This tank takes the dirty water that a scrubbing robot sucks off the floor. Sizes in mm, x to the right, y forward from the robot's origin, z above the floor.

- Hold at least 25 L below z 774, under 0.12 bar of vacuum.
- Stand on a shelf that rises 2 degrees forward and is at z 626 at y −72. It runs from y −160 to 33; the clean tank's roof, at z 624, lies ahead. Six 22 mm stud pads, welded on under the floor, hold the tank to the shelf at x, y (0, 3), (±130, 3), (−130, −110), (−30, −110) and (165, −136); the floor must be plain there.
- Let two 80 mm necks from below pass at x ±160, y 120, up to z 866.
- Dirty air enters through the rear wall by a 46 mm pipe at x −151, z 805. Clean air leaves by a 40 mm pipe, square to the shelf, through the floor at x 70, y −72.
- Drain by gravity at x 126, y −218.
- Take the full switch's boss in a 25 mm hole through the rear wall at x −40, z 774, and two valves for spilt water in 14 mm holes through the roof at x ±122, y 186.
- A hand must reach the whole floor to wash it.
- Room: x ±250, y −260 to 345, roof to z 850, mouth to z 865.
- 600 a year.

A large hollow shape with pockets, at 600 a year, suits rotomoulding. HDPE with a 6 mm wall stands the detergent, but is soft under vacuum, so the shape must do the work.

The two necks need passages anyway. Moulded as wells from floor to roof, they also prop the roof, and a hollow post props it ahead of the mouth. The mouth runs forward between the wells for the hand, and a raised neck stiffens its rim.

The floor follows the shelf's 2 degrees down to a sump at the rear, where the drain leaves. Eight stiffening beads all run with the fall, so no water stands behind them.

Round the air pipe the floor rises as a tower to z 820. Its rubber joint is then above the water and can't leak on the blower. Working volume is an estimated 28 L. Mouth and ports are cut after moulding.

CAD program (CadQuery, mm):

```python
"""Recovery tank."""

import math
import cadquery as cq

SIDES = (-1, 1)

LOFT_Z, TANK_TOP = 626, 844
FALL = 2  # degrees: the top shelf, and the recovery tank's floor on it, fall to the rear; LOFT_Z is their height over the blower
TANK_WALL, TANK_BLEND = 6, 8
DIRTY_PLAN = [(188, -200, 16), (225, -173, 40), (245, -70, 200), (245, 140, 400), (229, 262, 60), (150, 313, 80), (70, 336, 150)]
DIRTY_MOUTH = [(182, -146, 50), (182, 40, 25), (80, 40, 70), (80, 194, 40)]  # it runs forward between the wells, so that a hand reaches the whole floor
RIM_W, RIM_TOP = 20, TANK_TOP + 14  # a raised neck stiffens the mouth
WELLS = [(u * 320 / 2, 120) for u in SIDES]
WELL_D = (90, 96)
PROP_Y, PROP_D = 268, (40, 52)  # a hollow post props the roof ahead of the mouth
SPILLS, SPILL_HOLE = [(u * 244 / 2, 186) for u in SIDES], 14  # spilt water runs into the tank by two valves, which the vacuum draws shut
DIRTY_PARTING = TANK_TOP - 20
TOWER_D, TOWER_TOP = (72, 90), 820  # moulded round the standpipe, so that its grommet lies above the water
SUMP = (68, -248, -182, LOFT_Z - 16, LOFT_Z + 42)  # wide, rear, front, floor, top: the tank's lowest place, where the drain leaves
BEAD_R, BEAD_DEEP = 24, 13
FLOOR_BEADS = [((-178, -125), (-178, 35)), ((178, -85), (178, 35)), ((-85, -125), (-85, 30)), ((0, 48), (0, 195)), ((-68, 95), (-68, 275)), ((68, 20), (68, 275)), ((-140, 205), (-140, 255)), ((140, 205), (140, 255))]  # all run with the fall
FULL_Z = 774
BLOWER_AT = (70, -72)
INLET_Z = 805
DRAIN_X = 126
DRAIN_Y = -218
HOSE_X = 151


def sloped(body):
    """Tips what the top shelf carries."""
    return body.rotate((0, BLOWER_AT[1], LOFT_Z), (1, BLOWER_AT[1], LOFT_Z), FALL)


def whole(half):
    """Both halves of a plan."""
    return [*half, *[(-p[0], *p[1:]) for p in half[::-1] if p[0]]]


def outline(work, corners, grow=0):
    """A closed wire through corners (u, v) or (u, v, radius), with every side of a counter-clockwise one moved out by grow."""
    points = [cq.Vector(*c[:2]) for c in corners]
    runs = []
    for k, corner in enumerate(corners):
        come = (points[k] - points[k - 1]).normalized()
        go = (points[(k + 1) % len(points)] - points[k]).normalized()
        turn = math.atan2(come.cross(go).z, come.dot(go))
        tip = points[k] + (come + go).cross(cq.Vector(0, 0, 1)) * (grow / (1 + come.dot(go)))
        if corner[2:] and corner[2]:
            r = max(corner[2] + grow * math.copysign(1, turn), 0.5)
            leg = r * math.tan(abs(turn) / 2)
            middle = tip + (go - come).normalized() * (r / math.cos(turn / 2) - r)
            runs.append([tip - come * leg, middle, tip + go * leg])
        else:
            runs.append([tip])
    here = runs[0][0]
    work = work.moveTo(here.x, here.y)
    for run in runs:
        if (run[0] - here).Length > 1e-6:
            work = work.lineTo(run[0].x, run[0].y)
        if run[1:]:
            work = work.threePointArc((run[1].x, run[1].y), (run[2].x, run[2].y))
        here = run[-1]
    return work.close()


def prism(corners, grow, low, high):
    return outline(cq.Workplane("XY", origin=(0, 0, low)), corners, grow).extrude(high - low)


def spun(profile, plane="XZ", origin=(0, 0, 0)):
    """A solid of revolution about the plane's upright axis from corners (radius, height)."""
    return outline(cq.Workplane(plane, origin=origin), profile).revolve(360, (0, 0, 0), (0, 1, 0))


def bore(plane, at, d, depth):
    return cq.Workplane(plane, origin=at).workplane(offset=4).circle(d / 2).extrude(0.3 * d - depth - 4)


def new_edges(body, *parts):
    """The edges of a body that none of its parts had."""
    old = cq.Compound.makeCompound([e for part in parts for e in part.edges().vals()])
    return body.edges().filter(lambda e: cq.Vertex.makeVertex(*e.positionAt(0.5).toTuple()).distance(old) > 1e-3)


def bead(a, b, wall):
    """A round-ended groove between two points of a tank's floor."""
    r, long = BEAD_R + wall, math.dist(a, b)
    profile = [(0, -r), (r, -r, r), (r, long + r, r), (0, long + r)]
    return spun(profile, "XY", (*a, LOFT_Z - BEAD_R + BEAD_DEEP))


def well(at, waist, foot, wall):
    bottom, high, blend = SUMP[3], TANK_TOP - wall, TANK_BLEND - wall
    profile = [
        (0, bottom),
        (foot / 2 + wall, bottom),
        (waist / 2 + wall, DIRTY_PARTING),
        (waist / 2 + wall, high, blend),
        (waist / 2 + 10, high),
        (waist / 2 + 10, high + 0.1),
        (0, high + 0.1),
    ]
    return spun(profile, origin=(*at, 0))


def dirty_form(wall):
    low, high, blend = LOFT_Z + wall, TANK_TOP - wall, TANK_BLEND - wall
    wide, rear, front, bottom, top = SUMP

    above_floor = sloped(cq.Workplane("XY", origin=(0, 0, low)).box(1000, 1000, 500, centered=(True, True, False)))
    solid = prism(whole(DIRTY_PLAN), -wall, 0, high).intersect(above_floor).edges("not |Z").fillet(blend)

    neck = prism(whole(DIRTY_MOUTH), RIM_W - wall, DIRTY_PARTING, RIM_TOP - wall).edges(">Z").fillet(blend)
    solid = new_edges(solid.union(neck), solid, neck).fillet(2 + wall)

    wells = [*(well(p, *WELL_D, wall) for p in WELLS), well((0, PROP_Y), *PROP_D, wall)]
    pierced = solid
    for tool in wells:
        pierced = pierced.cut(tool)
    solid = new_edges(pierced, solid, *wells).filter(lambda e: e.Center().z < top).fillet(blend)

    sump = (
        cq.Workplane("XY", origin=(DRAIN_X, (front + rear) / 2, (bottom + top) / 2))
        .box(wide - 2 * wall, front - rear - 2 * wall, top - bottom - 2 * wall)
        .edges("|Z")
        .fillet(16 - wall)
        .edges("not |Z")
        .fillet(blend)
    )
    solid = new_edges(solid.union(sump), solid, sump).fillet(2 + wall)

    crown, root = TOWER_TOP - TANK_WALL + wall, TOWER_D[1] / 2
    tower = spun(
        [
            (0, low - 1),
            (root + 12, low - 1),
            (root + 12, low),
            (root + wall, low, blend),
            (TOWER_D[0] / 2 + wall, crown, TANK_WALL + wall),
            (0, crown),
        ],
        origin=(*BLOWER_AT, 0),
    )
    solid = solid.cut(sloped(tower))
    for a, b in FLOOR_BEADS:
        solid = solid.cut(sloped(bead(a, b, wall)))
    return solid


def dirty_holes():
    back = DIRTY_PLAN[0][1]
    return [
        sloped(bore("XY", (*BLOWER_AT, TOWER_TOP), 48, 23)),
        bore("XZ", (-HOSE_X, back, INLET_Z), 54, 26),
        bore("YX", (DRAIN_X, DRAIN_Y, SUMP[3]), 32, 19),
        bore("XZ", (-40, back, FULL_Z), 25, 16),  # dirty full
        *(bore("XY", (*p, TANK_TOP), SPILL_HOLE, 13) for p in SPILLS),
    ]


tank = (
    dirty_form(0)
    .cut(dirty_form(TANK_WALL))
    .cut(prism(whole(DIRTY_MOUTH), 0, RIM_TOP - TANK_WALL - 1, RIM_TOP + 1))
)
for hole in dirty_holes():
    tank = tank.cut(hole, clean=False)

result = tank
```
